We need 63,000 identical links a year for a small rover's tracks, 63 to a loop, 40 mm wide. All sideways sizes are from the track's middle.

Drive: two toothed discs, 2 mm thick, centred at ±10 mm. Their 14 gaps seat round bars of 1.8 mm radius at 9.6 mm pitch. Road wheels: two discs each, 38 mm across, lying from 7.5 to 9.5 mm on both sides; the track must not slip off them sideways.

Links are joined by steel pins, 1.5 mm thick and 39.2 mm long under the head, with a 1.65 mm knurl on the first 2 mm. A pin stays in one link and lets the next one turn. A joint bends 26 degrees inward round the wheels, and backward over stones.

One track pulls 18 N and a wheel presses with 33 N. Floors, grit and short grass; crews replace single links.

63,000 a year pays for a mould. Acetal slides well on steel pins and needs no grease, which would hold grit.

The hinge knuckles are 1.8 mm in radius, so they are the bars that the teeth push. Two windows, 2.8 mm wide, let the teeth in with 0.4 mm on each side. The wheel discs run partly over the windows: 1.1 mm of each lies on the plate, so I put ribs below, beside the windows. Two horns, 6 mm high, stand between the discs with 0.5 mm to spare and keep the track on.

The pin's own hole is 1.55 mm, which the knurl grips. The next link's hole is 1.75 mm and sits 0.125 mm short of the pitch, so the taut track measures 9.6 mm. Neighbouring knuckles have 0.2 mm between them. Grousers reach 0.9 mm below the knuckles.

The mould parts through the pins' plane, side slides core the holes, and the horns have 3 degrees of draft.

CAD program (CadQuery, mm):

```python
"""Track link. Its own pin lies on Y and the next link's a pitch along X; +Z is the inside of the loop."""

import math
import cadquery as cq

SHEET = 2
LINK_PITCH = 9.6
TRACK_W = 40
KNUCKLE_R, GROUSER_R, GROUSER_W = 1.8, 2.7, 2.4
HINGE_GAP = 0.2  # between the knuckles of two links
FREE_KNUCKLES, FREE_KNUCKLE_W = (-14.6, 0, 14.6), 4
LINK_END = 2.2  # from a pin to the edge of the plate
WINDOW_W = 2.8
RIBS, RIB_W = (2.7, 8.1, 11.9, 17.3), 0.8
RIB_PROFILE = ((0, 0), (0.9, -2.3), (3.2, -1), (7.2, -0.7), (7.4, 0))
HORN_Y, HORN_H, HORN_L, HORN_T, HORN_DRAFT = 6, 6, 4.6, 2, 3
PIN_D = 1.5
PIN_L = 39.2
PIN_HOLE_D = 1.55
PIN_FREE_D = 1.75
FREE_HOLE_X = LINK_PITCH - (PIN_FREE_D - PIN_D) / 2  # the pitch is that of the taut track, with the pin against the far side of this hole
SPROCKET_SPACER_L = 18
WINDOW_Y = (SPROCKET_SPACER_L + SHEET) / 2  # from the middle of the track

inner, outer = FREE_KNUCKLE_W / 2 + HINGE_GAP, FREE_KNUCKLES[-1]
lugs = [(0, s * (a + b) / 2, b - a, grouser) for a, b, grouser in ((inner, outer - inner, True), (outer + inner, PIN_L / 2, False)) for s in (1, -1)]
lugs += [(LINK_PITCH, y, FREE_KNUCKLE_W, True) for y in FREE_KNUCKLES]

plate = cq.Sketch().push([(LINK_PITCH / 2, 0)]).rect(LINK_PITCH - 2 * LINK_END, TRACK_W).reset()
for x, y, w, _ in lugs:
    plate = plate.push([(x + math.copysign(LINK_END / 2, LINK_PITCH / 2 - x), y)]).rect(LINK_END, w).reset()
# the teeth drive the knuckles here; the wheels roll beside the horns, partly over these windows
plate = (
    plate.push([(LINK_PITCH / 2, WINDOW_Y), (LINK_PITCH / 2, -WINDOW_Y)])
    .rect(LINK_PITCH, WINDOW_W, mode="s")
    .reset()
    .clean()
)
link = cq.Workplane("XY").placeSketch(plate).extrude(KNUCKLE_R)

plain_knuckle = cq.Sketch().circle(KNUCKLE_R)
grouser_knuckle = (
    cq.Sketch()
    .polygon([(-KNUCKLE_R, 0), (-GROUSER_W / 2, -GROUSER_R), (GROUSER_W / 2, -GROUSER_R), (KNUCKLE_R, 0), (-KNUCKLE_R, 0)])
    .circle(GROUSER_R, mode="i")
    .circle(KNUCKLE_R)
    .clean()
)
for x, y, w, grouser in lugs:
    link = link.union(
        cq.Workplane("XZ", origin=(x, y + w / 2, 0))
        .placeSketch(grouser_knuckle if grouser else plain_knuckle)
        .extrude(w)
    )

for y in [s * y for y in RIBS for s in (1, -1)]:
    link = link.union(
        cq.Workplane("XZ", origin=(0, y + RIB_W / 2, 0)).polyline(RIB_PROFILE).close().extrude(RIB_W)
    )

horns = (
    cq.Workplane("XY", origin=(LINK_PITCH / 2, 0, KNUCKLE_R))
    .pushPoints([(0, HORN_Y), (0, -HORN_Y)])
    .rect(HORN_L, HORN_T)
    .extrude(HORN_H, taper=HORN_DRAFT)
)
link = link.union(horns).edges(">Z and |Y").fillet(1.5)

for x, d in ((0, PIN_HOLE_D), (FREE_HOLE_X, PIN_FREE_D)):
    link = link.cut(cq.Workplane("XZ", origin=(x, TRACK_W / 2, 0)).circle(d / 2).extrude(TRACK_W))

result = link
```
